- Seals the cut ends of a HEPA filter's pleats to one rail of its frame, and holds the pack there.
- Datum: inner face of the rail's back is y = 0, with y towards the pack; the lower lip's inner face is z = 0.
- Rail: an aluminium channel 361.6 mm long, 36.5 mm high and 13.8 mm deep, shut at both ends by the neighbouring rails. The frame can be stood on this rail.
- Pack: glass-fibre paper, 358 mm square, 102 pleats. Its cut ends lie at y = 1.8, between z = 0.5 and 34.5.
- No path for air from one side of the paper to the other: the filter is H14 and is leak scanned.
- Cover as little paper as possible.
- Load: at most 240 Pa on the pack, 240 × 0.358² = 31 N.
- Air of 5 to 40 °C, which is clean after the filter; no silicone.
- Yearly need: 4,000.

Folded paper has hundreds of small gaps at its cut ends, and a liquid closes them all. I use a mould that is already there: the rail itself, laid as a trough with the frame standing on it. Polyurethane is poured in through the 2 mm slit between pack and upper lip and sets in place. It bonds to aluminium and glass paper and contains no silicone.

The depth of the pour is the one free size. I choose 7 mm. The pleats start 1.8 mm above the trough's floor, so their ends stand 5.2 mm deep in resin. The level stays 6.8 mm below the edges of the lips, so nothing runs over.

Deeper resin would cost filter area: each further millimetre at both ends takes 2 of about 348 mm of open pleat, or 0.6%.

Strength does not decide it. Two such strips carry 31 / (2 × 358 × 5.2) = 0.008 MPa.

The part in FreeCAD (millimetres):

```python
"""Potting. Resin round the ends of the pleats, poured while the filter stands on this rail.

Here x = y = 0 is the middle of the pack, so the inner face of the rail's back, the brief's y = 0, lies at y = -180.8.
"""

import FreeCAD as App
import Part
from FreeCAD import Vector

SEAT = 50
SHEET = 1
FILTER = 364
RAIL_T = 1.2
RAIL_FOOT = 5.5
PACK, PACK_H, PACK_LIFT, PLEATS, PLEAT_TIP = 358, 34, 0.5, 102, 8
END_POTTING = 7
GASKET_GAP = 5
SCREEN_T = 0.8
FILTER_Z = SHEET + SCREEN_T
FILTER_H = SEAT - GASKET_GAP - FILTER_Z
CHANNEL = FILTER - 2 * RAIL_T
CHANNEL_H = FILTER_H - RAIL_FOOT - RAIL_T


def make_pack():  # spacer beads between the pleats left out
    step, fold = PACK / (2 * PLEATS), PACK_H - PLEAT_TIP
    lower = [Vector(-PACK / 2 + i * step, PACK / 2, PACK_LIFT + fold * (i % 2)) for i in range(2 * PLEATS + 1)]
    upper = [p + Vector(0, 0, PLEAT_TIP) for p in reversed(lower)]
    profile = Part.Face(Part.makePolygon(lower + upper + [lower[0]]))
    return profile.extrude(Vector(0, -PACK, 0))


potting = Part.makeBox(CHANNEL, END_POTTING, CHANNEL_H, Vector(-CHANNEL / 2, -CHANNEL / 2, 0))
potting = potting.cut(make_pack())

result = potting
Part.show(result)
```
